This board carries and connects a twelve-channel input card; 200 are needed a year. From one front corner, x runs 160 mm to the rear and y 100 mm across. Rack guides take the 1.6 mm thick long edges, whose outer 2.5 mm stays free. The plug has 31 tails of 1.0 mm, stepped 2.5 mm from y 12.5 to 87.5, alternately at x 153 and 150.5, and two 2.5 mm rivets at x 156.4, y 7.5 and 92.5. Also to be placed, by lead span: 12 lamps and 8 diodes (10 mm), 48 resistors and a rectifier (10.16), 16 capacitors (2.5), 12 links (5), 12 transistors, one jumper, and two 14-pin and two 16-pin dual in-line chips, each serving six channels. Leads are 0.45 to 0.6 mm, the rectifier's 0.8. Lamps are read from the front, where an 80 N push seats the card in 19 to 40 °C air.

Two-layer FR4, drilled, plated and routed from data, suits 200 boards with 325 holes each, vias not counted. The chips serve six channels apiece, so the parts stand in two banks of six, mostly mirrored about the board's middle. Lamps form one row 17.5 mm from the front edge at 5 mm pitch, and the other parts follow the signal back to the plug.

Holes are 0.2 to 0.3 mm over their leads, which leaves room for solder: 0.7 mm for transistors, 0.8 for most parts, 0.9 for links, 1.1 for the rectifier and 1.3 for plug tails. Rivets get 2.8 mm. Transistor holes form a triangle with legs 2.5 mm off centre, which leaves room for pads.

No hole comes nearer than 6.1 mm to a long edge, well clear of the guides' strip. Against the push, a plain 1.6 mm sheet with free sides would buckle at about π² x 18000 x 34/160² = 240 N, three times the load, and the guides help further.

CAD program (FreeCAD, mm):

```python
"""Board."""

import FreeCAD as App
import Part
from FreeCAD import Vector

LENGTH, WIDTH, THICK = 160, 100, 1.6
MIDDLE = WIDTH / 2
GRID = 2.5
BANK = 6  # channels on each half of the card
LEAD_HOLE = 0.8
AXIAL_SPAN = 10
DIP_PITCH, DIP_ROWS, RESISTOR_SPAN, RECTIFIER_HOLE = 2.54, 7.62, 10.16, 1.1
PINS = 31
PIN_STEP = 2.5
PIN_HOLE = 1.3
SHORT_X = 153
LONG_X = SHORT_X - PIN_STEP
RIVET_X, RIVET_PITCH, RIVET_HOLE = 156.4, 85, 2.8
LEG_HOLE = 0.7
BEAD_PITCH = 3.3
LINK_HOLE = 0.9
LINK_SPAN = 5


def row(x, y, count, dx=0, dy=0):
    return [(x + k * dx, y + k * dy) for k in range(count)]


def both_banks(places):
    """The near bank's places, then their mirror images, in the order of the channels."""
    return places + [(x, WIDTH - y) for x, y in reversed(places)]


PACK = 2.6  # axial parts side by side
LAMPS = both_banks(row(17.5, 22.5, BANK, dy=2 * GRID))
LAMP_RESISTORS = both_banks([(28 - k * PACK, 12.5 + step * GRID) for k, step in enumerate((2, 1, 0, 0, 0, 0))])
CHIP_Y = (26, 76)
DRIVERS = [(53.8, y) for y in CHIP_Y]
TRIGGERS = [(76.2, y) for y in CHIP_Y]
LAMP_LINKS = row(40, 22.5, 3, dy=2 * GRID) + [(40, y) for y in (66, 75.5, 83)]
CHIP_LINKS = [(65, y) for y in (20.5, 25.5, 28)] + row(67.5, 71, 3, dy=2 * GRID)
LINKS = LAMP_LINKS + CHIP_LINKS
JUMPER_ENDS = [(62, 88.5), (78, 91.5)]
PULL_UPS = both_banks(row(92.5, 11, BANK, dy=PACK))
DIODES = both_banks(row(92.5, 29.5, 4, dy=PACK))
TRANSISTORS = [place for y in (12.5, 65) for place in row(107.5, y, BANK, dy=2 * GRID)]
BLEEDERS = both_banks(row(120.2, 17, BANK, dy=PACK))
FILTER_BEADS = both_banks(row(113, 8.5, BANK, dx=BEAD_PITCH))  # holes at the bodies' pitch, not fanned out from the grid
INPUT_RESISTORS = both_banks([(130 + k * PACK, 12.5 + step * GRID) for k, step in enumerate((4, 3, 2, 1, 1, 0))])
SUPPLY_BEADS = [(87, 7.3), (82.5, 92.5)] + both_banks([(138, 6.5)])
RECTIFIER = (120.2, MIDDLE)
RIVETS = both_banks([(RIVET_X, MIDDLE - RIVET_PITCH / 2)])
PLUG_PINS = [(LONG_X if k % 2 else SHORT_X, MIDDLE + (k - PINS // 2) * PIN_STEP) for k in range(PINS)]


def pair(span, upright=False):
    if upright:
        return [(0, -span / 2), (0, span / 2)]
    return [(-span / 2, 0), (span / 2, 0)]


def dip(count):
    rows = count // 2
    return [(x, (k - (rows - 1) / 2) * DIP_PITCH) for x, _ in pair(DIP_ROWS) for k in range(rows)]


def drills(places, holes, diameter):
    return [Part.makeCylinder(diameter / 2, THICK + 2, Vector(x + dx, y + dy, -1))
            for x, y in places for dx, dy in holes]


SINGLE = [(0, 0)]
TRIPOD = [(GRID, 0), (0, -GRID), (-GRID, 0)]  # collector, base, emitter

# Vias are left to the artwork
tools = []
for places, holes, diameter in (
    (LAMPS + DIODES, pair(AXIAL_SPAN), LEAD_HOLE),
    (JUMPER_ENDS, SINGLE, LEAD_HOLE),
    (FILTER_BEADS, pair(GRID, upright=True), LEAD_HOLE),
    (SUPPLY_BEADS, pair(GRID), LEAD_HOLE),
    (INPUT_RESISTORS + LAMP_RESISTORS, pair(RESISTOR_SPAN, upright=True), LEAD_HOLE),
    (BLEEDERS + PULL_UPS, pair(RESISTOR_SPAN), LEAD_HOLE),
    (TRIGGERS, dip(14), LEAD_HOLE),
    (DRIVERS, dip(16), LEAD_HOLE),
    (TRANSISTORS, TRIPOD, LEG_HOLE),
    ([RECTIFIER], pair(RESISTOR_SPAN), RECTIFIER_HOLE),
    (LINKS, pair(LINK_SPAN), LINK_HOLE),
    (PLUG_PINS, SINGLE, PIN_HOLE),
    (RIVETS, SINGLE, RIVET_HOLE),
):
    tools += drills(places, holes, diameter)

result = Part.makeBox(LENGTH, WIDTH, THICK).cut(tools)
Part.show(result)
```
